Four of these run along the edges of solar modules, on aluminium frame and glass, and carry a 40 kg cleaning robot, in sun, ozone and dust; 12,000 a year. Each fits a plastic hub 95 mm wide, whose rim is 104 mm across at its widest, 53 mm from the outboard end. Ribs on the rim, 4 mm wide and 1.5 mm high, six on each half, end at that widest line and must drive the tyre. Each six are evenly spaced; seen from the outboard end, the outboard ones stand 20° anticlockwise of the inboard ones. The running diameter is 124 mm, to match geared guide rollers. The module's edge lies anywhere from 4 mm outside the outboard end to 30 mm inside it. A tyre carries 100 N, with knocks of 300 N, and needs a grip of about 0.7 to climb.

EPDM resists sun and ozone and grips metal and glass. The tyre is cured in a mould that parts at the widest line.

The outboard 53 mm are a cylinder of 124 mm, so at least 23 mm of tread bears wherever the module's edge lies. Inboard of that the tread tapers to 112 mm and lifts clear of the glass.

The bore is moulded at 102 mm and stretched 2% over the rim. That swells the outside by 1 to 2 mm, so the tyre runs about 1% faster than the rollers. Grooves in it take the hub's ribs; since those of each half end at the middle, they also stop the tyre from creeping off either way. Over the ribs 8.5 mm of rubber remains on the cylinder and 2.5 mm at the inboard end, less the tread. Each half of the tread has 72 grooves, 1.8 mm wide and 1.2 mm deep, offset by half a pitch between the halves.

The part in CadQuery (millimetres):

```python
"""Tyre. Its bore is drawn as moulded, smaller than the rim.

Z is the wheel's axis and points outboard; the outboard end lies at z = -66, the inboard end at z = -161.
"""

import cadquery as cq

WHEEL_D = 124
WHEEL_OUT_Z, WHEEL_CROWN_Z, WHEEL_IN_Z = -66, -119, -161
TYRE_IN_D, TREAD_RIBS, TREAD_GROOVE, TREAD_DEPTH = 112, 72, 1.8, 1.2  # the outer half is a cylinder, and runs on the frame
WHEEL_RIM_D = 104
SPOKES = 6
TYRE_BORE, TYRE_KEY, TYRE_KEY_ANGLE = 102, (4, 1.5), 20  # it is stretched over twelve ribs of that width and height


def tread_grooves(a, b, depth, start=0.0):
    """Grooves that run from a to b on a tread, both as (radius, z)."""
    root = TREAD_GROOVE / 4

    def outline(r):
        return [(r - depth, -root), (r + depth, -root - TREAD_GROOVE / 2), (r + depth, root + TREAD_GROOVE / 2), (r - depth, root)]

    cutter = (
        cq.Workplane("XY", origin=(0, 0, a[1]))
        .polyline(outline(a[0])).close()
        .workplane(offset=b[1] - a[1])
        .polyline(outline(b[0])).close()
        .loft(ruled=True)
        .val()
    )
    return cq.Compound.makeCompound(
        [cutter.rotate((0, 0, 0), (0, 0, 1), (k + start) * 360 / TREAD_RIBS) for k in range(TREAD_RIBS)]
    )


def tyre_keys(end, start):
    """Ribs on the rim drive the tyre. Those of each half end at the crown, in grooves that end there too, and so hold it both ways"""
    wide, high = TYRE_KEY
    top, root = WHEEL_RIM_D / 2 + high, WHEEL_RIM_D / 2 - 2
    return (
        cq.Workplane("XY", origin=(0, 0, WHEEL_CROWN_Z))
        .polarArray((top + root) / 2, start, 360, SPOKES)
        .rect(top - root, wide)
        .extrude(end - WHEEL_CROWN_Z)
    )


inner, crown, outer = (TYRE_IN_D / 2, WHEEL_IN_Z), (WHEEL_D / 2, WHEEL_CROWN_Z), (WHEEL_D / 2, WHEEL_OUT_Z)
tyre = (
    cq.Workplane("XZ")
    .polyline([(TYRE_BORE / 2, WHEEL_IN_Z), (TYRE_BORE / 2, WHEEL_OUT_Z), outer, crown, inner])
    .close()
    .revolve(360, (0, 0, 0), (0, 1, 0))
    .cut(tread_grooves(crown, outer, TREAD_DEPTH))
    .cut(tread_grooves(inner, crown, TREAD_DEPTH, 0.5))
    .cut(tyre_keys(WHEEL_IN_Z, TYRE_KEY_ANGLE))
    .cut(tyre_keys(WHEEL_OUT_Z, -TYRE_KEY_ANGLE))
)

result = tyre
```
